A small child presses this button on the flank of a musical toy to start the letters. It moves in a pebble-shaped opening of about 17 × 16 mm in the shell. The skin there lies about 39 mm from the toy's middle plane, and the opening ends inside in a flat rim, 5.6 mm under the skin. Behind it stands a silicone key, 5.4 mm across, whose top is 17.9 mm from the middle plane; it closes after about 1 mm at roughly 2 N. The button must not rattle, and it must never come out toward the child. It goes in from inside, before the key is fitted. 100,000 a year are needed, in a bright colour that cannot wear off.

The button has to bridge some 20 mm between skin and key and stay captive. I mould it in yellow ABS, so the colour goes right through.

- **Cap:** a dome that stands about 3 mm proud at its crown, so a finger finds it. It has a skirt with 0.2 to 0.35 mm of play in the opening.
- **Flange:** it reaches about 1.2 mm beyond the cap's outline and bears on the shell's inner rim with some 0.65 mm of overlap. The button can go in from inside only.
- **Stem:** a cross of two ribs, 3.6 mm across at its tip and about 21 mm long. It ends 17.6 mm from the middle plane, so it presses the key by 0.3 mm at rest. That takes up the rattle and holds the flange on its rim.
- **Hollow:** it leaves side walls of about 1.4 mm and a roof that thickens to 2.2 mm at the crown. A solid round stem would be 4.1 mm thick at its root, nearly twice the roof, and the crown would sink there as it cools. So the stem's ribs are 1.2 mm thick at the root, little more than half the roof, and 0.8 mm at the tip. Over 21 mm that gives each side about 0.55° of draft, so the ribs leave the mould. Hollow and stem both open inward, so the mould needs no slide.

The model, in CadQuery:

```python
"""Letter button."""

import math
import cadquery as cq

UP, DOWN = cq.Vector(0, 0, 1), cq.Vector(0, 0, -1)
DRAFT, LEAST_DRAFT = 0.7, 0.55
SKIRT, SKIN_DRAFT, SKIN_FIT = 3, 0.04, 0.05  # a sculpted skin runs on past its parting, and leans in from it
BODY = ((0, 3, 3.5), (28, 4, 3.5), (48, 16, 3.6), (62, 33, 4.2), (65, 55, 4.4), (62, 82, 3.6), (51, 108, 3.2), (25, 115, 2.9), (0, 103, 2.7), (-20, 97, 2.4),
        (-45, 94, 2.7), (-71.5, 81, 3.8), (-78, 52, 3.9), (-69, 24, 3.5), (-45, 7, 3.5))
BODY_CROWN = (0, 55)
BODY_HALF = 40
KEY_Y = -13.5
KEY_PRELOAD = 0.3
KEY_HIGH = 4.4
LETTER = (((-2.5, 61.5), (1, 64), (2, 69.5), (0.5, 75.5), (-6, 77), (-12.5, 74.5), (-14.5, 69), (-10, 63.5)), (-6, 69.5))
BUTTON_PROUD, BUTTON_RISE, BUTTON_SEAT, BUTTON_FLANGE, BUTTON_WALL = 1.2, 2, 5.6, 0.9, 1.4
STEM_RIB = 0.8  # thickness at the stem's tip; the draft brings it to 1.2 at the root


def drafted(d, length, draft=DRAFT):
    return d + 2 * length * math.tan(math.radians(draft))


def smooth_loop(points, count):
    curve = cq.Edge.makeSpline([cq.Vector(*p) for p in points], periodic=True)
    return [curve.positionAt(k / count) for k in range(count)]


def grown(loop, by):
    """A flat anticlockwise loop, moved outward."""
    return [cq.Vector(p.x, p.y, 0) + (loop[(j + 1) % len(loop)] - loop[j - 1]).cross(UP).normalized() * by for j, p in enumerate(loop)]


def closed(ring):
    return cq.Wire.assembleEdges([cq.Edge.makeSpline(ring, periodic=True, parameters=list(range(len(ring) + 1)))])


def contours(outline, crown, height, count=96, steps=28, skirt=SKIRT):
    """Contour lines of a half shell, from under its outline up to its crown. Fullness 2 is an ellipse, 4 nearly square."""
    centre, loop, span = cq.Vector(*crown), smooth_loop(outline, count), count // 10
    rim = [cq.Vector(p.x, p.y, 0) - centre for p in loop]
    eased = [sum((rim[(j + k) % count] for k in range(-span, span + 1)), cq.Vector()) * (1 / (2 * span + 1)) for j in range(count)]
    rings = [[centre + p + (p.normalized() * SKIN_DRAFT + DOWN) * (skirt * k / 4) for p in rim] for k in (4, 3, 2, 1)]
    for k in range(steps):
        c, s, ring = math.cos(k / steps * math.pi / 2), math.sin(k / steps * math.pi / 2), []
        for p, q, point in zip(rim, eased, loop):
            full = point.z or 2.5
            r, h = (v / (c ** full + s ** full) ** (1 / full) for v in (c, s))
            spot = centre + (p * r + q * (1 - r)) * (r * (1 - SKIN_DRAFT * height * h / p.Length))
            ring.append(spot + UP * (h * height))
        rings.append(ring)
    return rings + [[centre + UP * height] * count]


def skin(rings):
    """A solid with a smooth skin through its contours."""
    face = cq.Face.makeSplineApprox([ring + ring[:1] for ring in rings], tol=SKIN_FIT, minDeg=3)
    rim = min(face.Edges(), key=lambda e: e.Center().z)
    base = cq.Face.makeFromWires(cq.Wire.assembleEdges([rim]))
    return cq.Solid.makeSolid(cq.Shell.makeShell([face, base]))


def skin_height(solid, point):
    line = cq.Edge.makeLine(point, point + UP * (2 * BODY_HALF))
    return max(v.Z for v in line.intersect(solid).Vertices())


def seat(shell, outline):
    """The slanting plane that lies just under a skin all round an outline, as a function that lifts points onto it."""
    loop = smooth_loop(outline, 12)
    heights = [skin_height(shell, p) for p in loop]
    middle = sum(loop, cq.Vector()) * (1 / len(loop))
    us, vs = [p.x - middle.x for p in loop], [p.y - middle.y for p in loop]
    dot = lambda a, b: sum(i * j for i, j in zip(a, b))
    spread = dot(us, us) * dot(vs, vs) - dot(us, vs) ** 2
    du = (dot(us, heights) * dot(vs, vs) - dot(vs, heights) * dot(us, vs)) / spread
    dv = (dot(vs, heights) * dot(us, us) - dot(us, heights) * dot(us, vs)) / spread
    level = min(h - du * p.x - dv * p.y for p, h in zip(loop, heights))
    return lambda p, up=0: cq.Vector(p.x, p.y, p.z + up + level + du * p.x + dv * p.y)


def sleeve(outline, lift, *steps):
    """A prism of a pebble outline on its seat, through (growth, height) steps."""
    loop = smooth_loop(outline, 20)
    return cq.Solid.makeLoft([closed([lift(p, up) for p in grown(loop, by)]) for by, up in steps], True)


def stem(lift, foot, d, up):
    """A post from its foot to a little above a seat."""
    top, along_x, along_y = (lift(cq.Vector(foot.x + dx, foot.y + dy, 0), up) for dx, dy in ((0, 0), (1, 0), (0, 1)))
    length = top.z - foot.z + 2 * d
    below = cq.Plane(origin=top, xDir=along_x - top, normal=(along_y - top).cross(along_x - top))
    post = cq.Workplane(obj=cq.Solid.makeCone(d / 2, drafted(d, length) / 2, length, foot, UP))
    return post.intersect(cq.Workplane(below).rect(50, 50).extrude(50))


def pebble(outline, lift, crown, rise, up, skirt):
    """A dome on a pebble outline, with its rim up above the seat and a skirt under it."""
    return skin([[lift(p, up) for p in ring] for ring in contours(outline, crown, rise, 48, 16, skirt)])


outline, (x, z) = LETTER
flank = skin(contours(BODY, BODY_CROWN, BODY_HALF))
lift, foot = seat(flank, outline), KEY_HIGH - KEY_PRELOAD - KEY_Y

# two crossed ribs within a round stem, so that the crown doesn't sink
post = (
    cq.Workplane("XY", origin=(x, z, foot))
    .rect(6, STEM_RIB)
    .extrude(30, taper=-LEAST_DRAFT)
    .union(cq.Workplane("XY", origin=(x, z, foot)).rect(STEM_RIB, 6).extrude(30, taper=-LEAST_DRAFT))
    .intersect(stem(lift, cq.Vector(x, z, foot), 3.6, BUTTON_PROUD + 0.5))
)

cap = (
    cq.Workplane(obj=pebble(outline, lift, (x, z), BUTTON_RISE, BUTTON_PROUD, BUTTON_PROUD + BUTTON_SEAT + 0.5))
    .union(sleeve(outline, lift, (BUTTON_FLANGE + 0.3, -BUTTON_SEAT - 1.3), (BUTTON_FLANGE + 0.25, -BUTTON_SEAT)))
    .cut(sleeve(outline, lift, (0.25 - BUTTON_WALL, -BUTTON_SEAT - 2), (0.1 - BUTTON_WALL, -BUTTON_SEAT / 2), (-BUTTON_WALL, BUTTON_PROUD - 0.2)))
    .union(post)
)

result = cap
```
